- Gives a threaded, leak-tight port to thin steel sheet. Five sit on a diesel tank's roof; one hangs under the drip tray as its drain.
- Sheet: 2.66 mm mild steel with a 30.2 mm hole. The part sits on the sheet's outer face.
- Fittings: M20 x 1.5, threads 12 to 14 mm long, sealed by a copper ring 20 x 26 x 1.5 mm under their heads.
- The tray must drain fully, so nothing may stand up above the sheet on its inner side.
- Fittings are unscrewed for service; the port must not turn or tear out.
- Diesel inside; rain and mud outside.
- Quantity: 2,400 a year.

The sheet is 2.66 mm thick, less than two pitches of an M20 x 1.5 thread, so the port needs its own metal. The boss stands 12 mm proud. With the 1.5 mm sealing ring in place, a 12 mm thread engages over 10.5 mm, or seven pitches.

A 30 mm pilot drops into the sheet's hole and centres the boss for welding. It is 2.66 mm long, so it ends flush inside, and the tray drains without a rim that holds back oil.

The outside is 38.1 mm, which is bar size and needs no turning. It leaves a 4 mm shoulder round the pilot to sit on the sheet, and a flat face 36 mm across for the 26 mm ring. The top edge has a 1 mm chamfer.

I turn, tap and part it from S235 bar, which welds readily to the tank. The sealing face is cut square to the thread; on a tilted face the copper ring would be pressed on one side only.

The model, in OpenSCAD:

```openscad
// Tank boss.

$fn = 96;

FLOOR_T = 2.66;
BOSS_D = 38.1;
BOSS_PILOT = 30;
BOSS_H = 12;
BOSS_THREAD = 20;

module boss() {
    rotate_extrude()
        polygon([
            [BOSS_THREAD / 2, -FLOOR_T],
            [BOSS_PILOT / 2, -FLOOR_T],
            [BOSS_PILOT / 2, 0],
            [BOSS_D / 2, 0],
            [BOSS_D / 2, BOSS_H - 1],
            [BOSS_D / 2 - 1, BOSS_H],
            [BOSS_THREAD / 2, BOSS_H]
        ]);
}

boss();
```
